This housing carries the two left feet of a walking pool cleaner and rocks 3° each way. 60,000 a year. Positions are (y to the tail, z above the floor); "out" is distance left of the centre plane.

- **Axle** at (−23, 36): a square end, 12 mm across with 1.5 mm corners, tapering 1° a side, 69.7 to 90 out; a 4.8 mm screw from outside draws it in. A 13 mm plug closes the screw's well.
- **Feet** pivot at (−112, 30) and (68, 30) on 6.4 mm trunnions, whose roots lie 4 mm inside 13 mm bores; they are 31.2 mm wide with their shoes, and swing 20° rearward. A 7 mm spring bears 23.4 mm behind and 3.4 mm above each pivot.
- **Inner plate** closes the housing at 73 out.
- **Wing** hinges on 7 mm pins at z 21, 112.8 out, y −46 and 36, and slides on along y.
- **Above:** the body's floor, z 54, and a fixed stop at y −72, z 50.6.

Torque is 2.5 N·m, or 9 with a foot blocked. Pool water, grit.

The feet have to be laid in from one side, so the pod is an open ABS box that the inner plate closes. Its outer wall is 3 mm thick, from 106 to 109 out.

That leaves bays 33 mm wide, 0.9 mm clear of each side of a shoe. The bays are open to the floor, with cross walls beside them. Bosses reach 6 mm in from the wall, so each trunnion has 9 mm of bearing. A shelf backs each spring, and fixed stops end the foot's swing.

The axle's socket has the same 1° taper and is 0.08 mm tight. The screw pulls it home, so the reversing torque finds no play.

Two hooks, 5 mm wide and 3 mm thick, take the wing's pins. A window in the wall behind each lets the mould's core form the eye, which saves side cores. Rocked 3°, the top rises to about z 52, and stays below z 50 under the stop, so the pod rocks clear of the body.

The model, in build123d:

```python
"""Left pod. Here x runs to the tail, y up from the floor, and out is -z; it is drawn as a right pod, with out as +z, and mirrored."""

from math import atan2, cos, degrees, hypot, radians, sin, tan
from build123d import *

DRAFT, LEAST_DRAFT = 0.6, 0.55
LAND = 2.8  # the straight part of a seat that grips
PLAY = 0.3
PRESS = 0.08
LEAD = 0.8  # the lead-in of a bore, peg or shaft end
POD_CLEAR = 5.4
AXLE_Y, AXLE_Z = -23, 36
AXLE_END = 90
KEY_FLATS, KEY_CORNER, KEY_TAPER = 12, 1.5, 1  # the axle's square end
POD_IN, POD_OUT, POD_WALL, SOLE_Z = 70, 109, 3, 7
POD_SIDE = [(-121, 42.6, 8), (-122, SOLE_Z, 6), (62, SOLE_Z, 30), (100, 13, 20), (122, 18, 10),
            (122, 42, 11), (68, 47.5, 200), (-28, 51.5, 200)]
FEET_Y, FOOT_Z, FOOT_SWING, BARREL_R, TRUNNION_D = (-112, 68), 30, 20, 9, 6.5
TRUNNION_BOSS, TRUNNION_REACH = 10.8, 6  # the bearings of a foot reach into its barrel
TOE_REAR = 30.8
SHOE_T = 4
TOE_GRIP = 3
TOE_BARB = 0.6
FOOT_X = (POD_IN + POD_OUT) / 2
SEAT, SEAT_ANGLE = (19, -13), 75  # the foot spring's seat, from the pivot
FOOT_SPRING_D = 7
FOOT_FITTED = 17
HEEL = [(TOE_REAR - TOE_BARB, SHOE_T + TOE_GRIP - FOOT_Z), (25, -14.6)]
POD_BOSS = 18
PLUG_BORE = 13
HINGE_X = 112.8
HINGE_Z = 21
HINGE_D = 7
HOOKS_Y = (-46, 36)
HOOK_W = 5
HOOK_T = 3
UP = Vector(0, 0, 1)


def polar(r, angle, centre=(0, 0)):
    return centre[0] + r * cos(radians(angle)), centre[1] + r * sin(radians(angle))


def turned(point, angle, centre=(0, 0)):
    return polar(hypot(*point), degrees(atan2(point[1], point[0])) + angle, centre)


def bearing_of(a, b):
    return degrees(atan2(b[1] - a[1], b[0] - a[0]))


def box(x0, x1, y0, y1, r=0):
    return [(x0, y0, r), (x1, y0, r), (x1, y1, r), (x0, y1, r)]


def square(flats, r, centre=(0, 0)):
    return box(centre[0] - flats / 2, centre[0] + flats / 2, centre[1] - flats / 2, centre[1] + flats / 2, r)


def strip(a, b, width):
    way = bearing_of(a, b)
    return [polar(width / 2, way + side, end) for end, side in ((a, -90), (b, -90), (b, 90), (a, 90))]


def outline(corners, inset=0):
    """Sketch of a polygon; a corner is (x, y) or (x, y, radius)."""
    corners = [(Vector(c[0], c[1]), c[2] if len(c) > 2 else 0) for c in corners]
    if sum(a.cross(b).Z for (a, _), (b, _) in zip(corners, corners[1:] + corners[:1])) < 0:
        corners.reverse()
    arcs = []
    for k, (point, radius) in enumerate(corners):
        come, go = (point - corners[k - 1][0]).normalized(), (corners[(k + 1) % len(corners)][0] - point).normalized()
        bend = atan2(come.cross(go).Z, come.dot(go))
        inward = UP.cross(come + go).normalized()
        point += inward * (inset / cos(bend / 2))
        hand = 1 if bend > 0 else -1
        radius = max(radius - hand * inset, 0) if radius else 0
        reach = radius * abs(tan(bend / 2))
        arcs.append((point - come * reach, point + inward * (hand * radius * (1 / cos(bend / 2) - 1)), point + go * reach))
    edges = []
    for arc, following in zip(arcs, arcs[1:] + arcs[:1]):
        if (arc[0] - arc[2]).length > 1e-6:
            edges.append(Edge.make_three_point_arc(*arc))
        edges.append(Edge.make_line(arc[2], following[0]))
    return Face(Wire(edges))


def prism(corners, z0, z1, inset=0, draft=DRAFT):
    """The outline at z0, extruded to z1 and narrowing by the draft."""
    sketch, rise = outline(corners, inset), UP * abs(z1 - z0)
    solid = Solid.extrude_taper(sketch, rise, draft) if draft else Solid.extrude(sketch, rise)
    return Pos(0, 0, z0) * (solid if z1 > z0 else solid.mirror(Plane.XY))


def taper(spot, d, root, tip, draft=DRAFT):
    """A round of diameter d at its tip that widens to its root by the draft."""
    plane, height = Plane((spot[0], spot[1], root), x_dir=(1, 0, 0), z_dir=(0, 0, tip - root)), abs(tip - root)
    return Solid.make_cone(d / 2 + height * tan(radians(draft)), d / 2, height, plane) if draft else Solid.make_cylinder(d / 2, height, plane)


def across(corners, x0, x1):
    """An outline in y and z, extruded along x."""
    return Solid.extrude(Plane.YZ.offset(x0) * outline(corners), (x1 - x0, 0, 0))


def feature(solids, within, mode):
    add((Compound(solids) & within).solids() if within else solids, mode=mode)


def pad(corners, root, tip, inset=0, draft=DRAFT, within=None):
    feature([prism(corners, root, tip, inset, draft)], within, Mode.ADD)


def pocket(corners, mouth, floor, inset=0, draft=DRAFT, within=None):
    feature([prism(corners, mouth, floor, inset, draft)], within, Mode.SUBTRACT)


def boss(spots, d, root, tip, draft=DRAFT, within=None):
    feature([taper(spot, d, root, tip, draft) for spot in spots], within, Mode.ADD)


def hole(spots, d, mouth, floor, draft=0):
    feature([taper(spot, d, mouth, floor, draft) for spot in spots], None, Mode.SUBTRACT)


POD_RIM, POD_FACE = POD_IN + POD_WALL, POD_OUT - POD_WALL
PIVOTS = [(y, FOOT_Z) for y in FEET_Y]
POD_AXLE = [(AXLE_Y, AXLE_Z)]
SPRING_TOP = polar(FOOT_FITTED, SEAT_ANGLE, SEAT)


def at_pivot(points, pivot, angle=0):
    return [turned(p, angle, pivot) for p in points]


def hook_windows():
    """Behind each hook the wall has a window, through which the eye is formed."""
    r = HINGE_D / 2 + 0.15
    eye = [(POD_FACE - 1, HINGE_Z - r - 0.1), (HINGE_X + r, HINGE_Z - r, r - 0.1), (HINGE_X + r, HINGE_Z + r, r - 0.1),
           (POD_FACE - 1, HINGE_Z + r + 0.1)]
    return [across([(z, x, *r) for x, z, *r in eye], y - HOOK_W / 2 - 0.1, y + HOOK_W / 2 + 0.1) for y in HOOKS_Y]


def foot_bearings(outside, inside):
    """A boss on the wall for each trunnion."""
    end = inside + TRUNNION_REACH * (1 if inside > outside else -1)
    boss(PIVOTS, TRUNNION_BOSS, inside, end)
    hole(PIVOTS, TRUNNION_D + 0.2, end, outside, LEAST_DRAFT)


def make_right_pod():
    front, rear = PIVOTS
    with BuildPart() as pod:
        pad(POD_SIDE, POD_FACE, POD_OUT)
        pad(POD_SIDE, POD_FACE, POD_RIM)
        pocket(POD_SIDE, POD_RIM, POD_FACE, inset=2.7)
        # a bay for each foot, open to the floor; the front one is open at the nose too
        pocket([(-130, 0), (front[0] + 42, 0), (front[0] + 42, 30), (front[0] + 0.1, 30), (front[0] + 0.1, 55), (-130, 55)], POD_RIM, POD_FACE,
               inset=-0.2)
        pocket(box(rear[0] - 11, rear[0] + 42, 0, 30), POD_RIM, POD_FACE)
        inside = prism(POD_SIDE, POD_FACE, POD_RIM, 1.2)
        for y in (front[0] + 43.5, rear[0] - 12.5, rear[0] + 43.5):
            pad(box(y - 1.5, y + 1.5, 0, 55), POD_FACE, POD_RIM, within=inside)
        pad(box(rear[0] + 0.1, rear[0] + 3, FOOT_Z + BARREL_R + 1, 55), POD_FACE, POD_RIM, within=inside)
        for pivot in PIVOTS:
            # seat of the foot spring, and the foot's rear stop
            left, right = (polar(6.5, SEAT_ANGLE + side, SPRING_TOP) for side in (90, -90))
            shelf = [left, right, polar(2.6, SEAT_ANGLE, right), polar(2.6, SEAT_ANGLE, left)]
            pad(at_pivot(shelf, pivot), POD_FACE, POD_RIM, inset=-0.15)
            pad(at_pivot(strip(polar(1, SEAT_ANGLE, SPRING_TOP), polar(20, SEAT_ANGLE, SPRING_TOP), 2.6), pivot), POD_FACE, POD_RIM, within=inside)
            for end, side in ((left, -90), (right, 90)):
                cheek = polar(1.2, SEAT_ANGLE + side, end)
                pad(at_pivot(strip(polar(1, SEAT_ANGLE, cheek), polar(-2.5, SEAT_ANGLE, cheek), 2.4), pivot), POD_FACE, POD_RIM)
            heel = polar(2.1, bearing_of(*HEEL) - 90, ((HEEL[0][0] + HEEL[1][0]) / 2, (HEEL[0][1] + HEEL[1][1]) / 2))
            stop = turned(heel, FOOT_SWING, pivot)
            boss([stop], 3.7, POD_FACE, POD_RIM)
            pad(strip(stop, (pivot[0] + 43.5, stop[1]), 3), POD_FACE, POD_RIM)
            pad(at_pivot(strip(polar(-2.5, SEAT_ANGLE, SPRING_TOP), polar(1, SEAT_ANGLE, SPRING_TOP), 2.4), pivot), POD_FACE,
                FOOT_X + FOOT_SPRING_D / 2 + PLAY)
        foot_bearings(POD_OUT, POD_FACE)
        # square socket of the axle, and the well of the screw
        key = square(KEY_FLATS, KEY_CORNER, POD_AXLE[0])
        pad(square(POD_BOSS, 5.5, POD_AXLE[0]), POD_FACE, POD_IN, inset=-0.4)
        pocket(key, POD_IN - PLAY, AXLE_END, inset=PRESS / 2, draft=KEY_TAPER)
        pocket(key, POD_IN, POD_IN + LEAD + 0.2, inset=-0.4, draft=30)
        hole(POD_AXLE, POD_CLEAR, AXLE_END, AXLE_END + 3)
        hole(POD_AXLE, PLUG_BORE - 0.4, POD_OUT - LAND, AXLE_END + 3, LEAST_DRAFT)
        hole(POD_AXLE, PLUG_BORE, POD_OUT, POD_OUT - LAND)
        # sole flange, hooks and studs for the wing
        flange = Solid.extrude(Plane.XZ * outline([(-64, POD_FACE), (62, POD_FACE), (62, 125, 17), (-64, 125, 17)]), (0, 20, 0))
        pad(box(-70, 70, SOLE_Z, SOLE_Z + 3), POD_FACE, 126, within=flange)
        r = HINGE_D / 2 + HOOK_T
        hook = [(HINGE_Z - r - 0.2, POD_OUT), (HINGE_Z - r, HINGE_X + r, r - 0.3), (HINGE_Z + r, HINGE_X + r, r - 0.3), (HINGE_Z + r + 0.2, POD_OUT)]
        for y in HOOKS_Y:
            pad(box(y - HOOK_W / 2, y + HOOK_W / 2, HINGE_Z - r - 1, HINGE_Z + r + 1), POD_OUT, HINGE_X + r + 1, within=across(hook, y - 5, y + 5))
        add(hook_windows(), mode=Mode.SUBTRACT)
        boss([(y, HINGE_Z + r) for y in (HOOKS_Y[0] - 11, HOOKS_Y[1] + 22)], 4.2, POD_OUT, HINGE_X + 0.7)
    return pod.part


with BuildPart() as pod:
    add(make_right_pod().mirror(Plane.XY))

result = pod.part
```
